Fifty of these wheels a year carry small tracked robots along the inside of their rubber tracks, each taking up to 640 N on stony, muddy ground. A wheel turns on a fixed 15 mm axle in two sealed ball bearings, 15 x 32 x 9, whose outer faces lie 60 mm apart; its rolling radius is 50 mm, and the track's drive lugs, 22 mm wide and 20 mm high, pass through its middle plane.

The lugs divide the wheel into two discs on one hub. A 28 mm gap leaves 3 mm on each side of a lug, and the 50 mm hub leaves 5 mm over its tip. Each disc is then 16 mm wide.

I turn the wheel from 6061 bar: it doesn't rust, and fifty a year don't pay for a casting tool. Each face has a bearing seat 9 mm deep, so the bearings sit flush and as far apart as the width allows, which steadies the wheel when a stone lifts one disc. Between them the bore narrows to 27 mm and gives each outer ring a shoulder of 2.5 mm.

Six 15 mm holes through both discs take off about 90 g a wheel. They leave 4.5 mm to the hub and 5.5 mm to the rim. The lathe chamfers the edges that run on the rubber by 0.5 mm.

The part in FreeCAD (millimetres):

```python
"""Road wheel."""

import math
import FreeCAD as App
import Part
from FreeCAD import Vector

LEAD_IN = 0.5  # chamfer on the bearing seats, their shoulders and the discs' rims
BALL_GRIP = 0.015


def polar(r, angle, x=0, y=0):
    return x + r * math.cos(math.radians(angle)), y + r * math.sin(math.radians(angle))


def ring(d, count, z, start=45, x=0, y=0):
    return [Vector(*polar(d / 2, start + 360 * k / count, x, y), z) for k in range(count)]


WHEEL_D, WHEEL_W, WHEEL_GAP, WHEEL_HUB, WHEEL_BORE, WHEEL_HOLES = 100, 60, 28, 50, 27, (6, 15, 37)  # holes: count, diameter, radius
WHEEL_BEARING = (15, 20.4, 32, 9)


def turned(*points, lead=LEAD_IN):
    """The half section through points (diameter, z), its square outer corners chamfered."""
    p = [Vector(d / 2, 0, z) for d, z in points]
    outline = []
    for a, b, c in zip(p[-1:] + p, p, p[1:] + p[:1]):
        back, on = (a - b).normalize(), (c - b).normalize()
        outer = back.cross(on).y > 0.99
        outline += [b + back * lead, b + on * lead] if outer else [b]
    return Part.Face(Part.makePolygon(outline + outline[:1]))


d = WHEEL_D
lightening = WHEEL_HOLES

count, hole, r = lightening
seat_d, deep, disc = WHEEL_BEARING[2] - BALL_GRIP, WHEEL_BEARING[3], (WHEEL_W - WHEEL_GAP) / 2
section = turned((seat_d, 0), (d, 0), (d, disc), (WHEEL_HUB, disc), (WHEEL_HUB, WHEEL_W - disc), (d, WHEEL_W - disc), (d, WHEEL_W), (seat_d, WHEEL_W),
                 (seat_d, WHEEL_W - deep), (WHEEL_BORE, WHEEL_W - deep), (WHEEL_BORE, deep), (seat_d, deep))
wheel = section.revolve(Vector(0, 0, 0), Vector(0, 0, 1), 360)
wheel = wheel.cut([Part.makeCylinder(hole / 2, WHEEL_W, p) for p in ring(2 * r, count, 0, 0)])

result = wheel
Part.show(result)
```
